On this aircraft the tailplane sits on top of the fin, and one upright member inside the fin carries it from the tail boom.

- Datum: z up from the ground.
- Foot: a socket in the boom, bored 35.3 mm, from z 416 to 530. A 6 mm dowel crosses it fore and aft at z 510, and epoxy fills the gap round the member.
- Top: z 1256. A head for the tailplane is made to suit the member and enters it from above by 40 mm, held by epoxy and a 6 mm fore-and-aft dowel at z 1234.
- Three ribs are threaded over it and glued.
- The fin is about 40 mm wide inside near the top.
- Side load: 250 N at z 900, plus 100 N m of roll from uneven lift on the tailplane.
- Weight here upsets the aircraft's balance, so keep it low.
- 12 needed yearly.

Side bending at the socket's mouth is 250 N × 0.37 m + 100 N m = 193 N m. A round tube suits a load that may come from either side, fits the bored socket and lets the ribs slide on.

The post is 35 mm outside with a 1.5 mm wall, which gives 1,268 mm³ and 152 MPa. 7075-T6 yields at about 500, so there is reserve for rough handling at a weight of about 0.37 kg. The glued fin ribs are not counted.

It is sawn from stock tube to 840 mm, with no other shaping. Two 6 mm holes are reamed through both walls, 94 and 818 mm from the foot. The dowels run fore and aft, so their holes lie where side bending stresses the tube least. They fix the height and stop the post from turning.

CAD program (OpenSCAD, mm):

```openscad
// Fin post, upright, with y fore and aft; z = 0 is its foot, 416 above the ground.

$fn = 96;

FIN_POST = [35, 1.5];  // outer diameter, wall
POST_Z = [416, 1256];
HEAD_PIN_Z = 1234;
SOCKET_PIN_Z = 510;
HEAD_PIN_D = 6;
eps = 0.01;

module tube(d, wall, length) {
    linear_extrude(length)
        difference() {
            circle(d = d);
            circle(d = d - 2 * wall);
        }
}

module pin_bore(z) {
    translate([0, 0, z])
        rotate([90, 0, 0])
            cylinder(d = HEAD_PIN_D, h = FIN_POST[0] + 2 * eps, center = true);
}

difference() {
    tube(FIN_POST[0], FIN_POST[1], POST_Z[1] - POST_Z[0]);
    for (z = [SOCKET_PIN_Z, HEAD_PIN_Z])
        pin_bore(z - POST_Z[0]);
}
```
